- Collects dirty mop water in a robot's dock; the owner lifts it out and empties it. 200,000 a year.
- Datum: middle of the underside; x toward the latch, z up.
- Must hold 2.8 l below a capacitive sensor at z = 137, which reads through the wall at −y.
- Dock ribs leave 144.2 x 179.2 mm at the foot and widen upward. Up to z = 160 the well leaves at least 75 mm toward +x and 92 mm each way in y.
- Couplings at (±40, −70): stubs 8.7 mm across and 7 mm high, tapering above. A 10 mm standpipe rises over each from z = 2.5.
- Lid: 156 x 194 mm, pressing a foam seal on the rim at z = 199.5. Its 2 mm hinge pin turns at x = −80, z = 196, between lugs 16.6 mm apart.
- Latch: a 24 mm wide hook pulls up under the rim at x = 76 to 78; it swings about x = 80.5, z = 209.
- An 8 x 3 mm magnet at (−30, 0) must face a sensor under the floor.
- Load: up to 12 kPa of vacuum.

Vacuum and volume decide this tank. It is an open-topped ABS moulding, 147 x 182 mm at the rim, and its 0.52° draft lets it enter the ribs and leave the mould. Up to the sensor it holds about 3.2 l.

The walls are 3 mm. Taking the widest as a strip fixed at its corners, 12 kPa gives 0.012 x 176² / (2 x 3²) = 21 MPa, about half of what ABS bears.

A hollowed flange of 155 x 193 mm stiffens the rim and carries the hinge eye. The hook's face under it slopes by 12°, square to the line from the latch's pin, so that load doesn't swing the latch open.

Each port starts as a cone, 12.6 mm wide, that leads the tank onto its stub. Above it a 14 mm boss takes the standpipe. The magnet has a blind seat from below, so it stays out of the water.

CAD program (CadQuery, mm):

```python
"""Dirty tank. Its underside lies at z = 343 here, so heights are 343 more than in the brief."""

import math
import cadquery as cq


def lean(height, angle):
    return height * math.tan(math.radians(angle))


DRAFT = 0.6
PIN_EYE = 2.15
GLUE = 0.05
MAGNET_D, MAGNET_H = 8, 3  # the magnet in the tank's floor
DOCK_DRAFT = 0.52
DOCK_WALL = 3
WELL_LOW = 340
LID_SIZE = (156, 194)
TANK_SIZE, TANK_LOW, FLANGE_Z = (147, 182), WELL_LOW + DOCK_WALL, (534, 542.5)
TANK_HINGE_Z = 539
TANK_PIPES = ((-40, 70), (40, 70))
PORT_CONE = 2.5
TANK_MAGNET = (-30, 0)


def rounded(width, height, r):
    return cq.Sketch().rect(width, height).vertices().fillet(r)


def lid_shape(grow=0):
    return rounded(LID_SIZE[0] + 2 * grow, LID_SIZE[1] + 2 * grow, 12 + grow)


def tank_shape(grow=0):
    return rounded(TANK_SIZE[0] + 2 * grow, TANK_SIZE[1] + 2 * grow, 12 + grow)


TANK_HINGE = (-LID_SIZE[0] / 2 - 2, TANK_HINGE_Z)


def hook_level(x):
    """The face on which the latch's hook bears. It is square to the line from the latch's pin, so that no load opens it.."""
    return FLANGE_Z[0] + lean(LID_SIZE[0] / 2 - 0.6 - x, 12)


ports = [(x, -y) for x, y in TANK_PIPES]

low, high = FLANGE_Z
top = cq.Workplane("XY", origin=(0, 0, high))
floor = cq.Workplane("XY", origin=(0, 0, TANK_LOW + DOCK_WALL))

# the tank, and the flange with its hollow underside
tank = top.placeSketch(tank_shape()).extrude(TANK_LOW - high, taper=DOCK_DRAFT)
flange = top.placeSketch(lid_shape(-0.5)).extrude(low - high, taper=DRAFT)
hollow = (
    cq.Workplane("XY", origin=(0, 0, low))
    .placeSketch(lid_shape(-2.3))
    .extrude(high - 2.2 - low, taper=DRAFT)
)
cavity = top.placeSketch(tank_shape(-DOCK_WALL)).extrude(TANK_LOW + DOCK_WALL - high, taper=DOCK_DRAFT)
part = tank.union(flange.cut(hollow)).cut(cavity)

# the hinge
hinge_start, hinge_end = TANK_HINGE[0] - 2.4, -LID_SIZE[0] / 2 + 1.5
hinge = (
    top.center((hinge_start + hinge_end) / 2, 0)
    .rect(hinge_end - hinge_start, 16)
    .extrude(TANK_HINGE_Z - 2.5 - high, taper=DRAFT)
)
pin = cq.Workplane("XZ").center(*TANK_HINGE).circle(PIN_EYE / 2).extrude(9, both=True)
part = part.union(hinge).cut(pin)

# the latch's seat
inner, outer = LID_SIZE[0] / 2 - 3, LID_SIZE[0] / 2
seat = (
    cq.Workplane("XZ")
    .polyline([(inner, hook_level(inner)), (outer, hook_level(outer)), (outer, low - 1), (inner, low - 1)])
    .close()
    .extrude(13, both=True)
)
part = part.cut(seat)

# tells the dock that the tank is in
magnet_boss = floor.center(*TANK_MAGNET).circle(MAGNET_D / 2 + 2).extrude(MAGNET_H + 2 - DOCK_WALL)
magnet = (
    cq.Workplane("XY", origin=(0, 0, TANK_LOW))
    .center(*TANK_MAGNET)
    .circle((MAGNET_D + GLUE) / 2)
    .extrude(MAGNET_H)
)
part = part.union(magnet_boss).cut(magnet)

# the ports
port_top = TANK_LOW + 12
port_bore = (
    cq.Workplane("XZ")
    .polyline(
        [
            (0, TANK_LOW),
            (6.3, TANK_LOW),
            (4.5, TANK_LOW + PORT_CONE - 0.6),
            (4.48, TANK_LOW + PORT_CONE),
            (10.05 / 2, TANK_LOW + PORT_CONE),
            (10.05 / 2 + lean(12 - PORT_CONE, DOCK_DRAFT), port_top),
            (0, port_top),
        ]
    )
    .close()
    .revolve(360, (0, 0), (0, 1))
)
for x, y in ports:
    boss = floor.center(x, y).circle(7).extrude(12 - DOCK_WALL, taper=DRAFT)
    part = part.union(boss).cut(port_bore.translate((x, y, 0)))

result = part
```
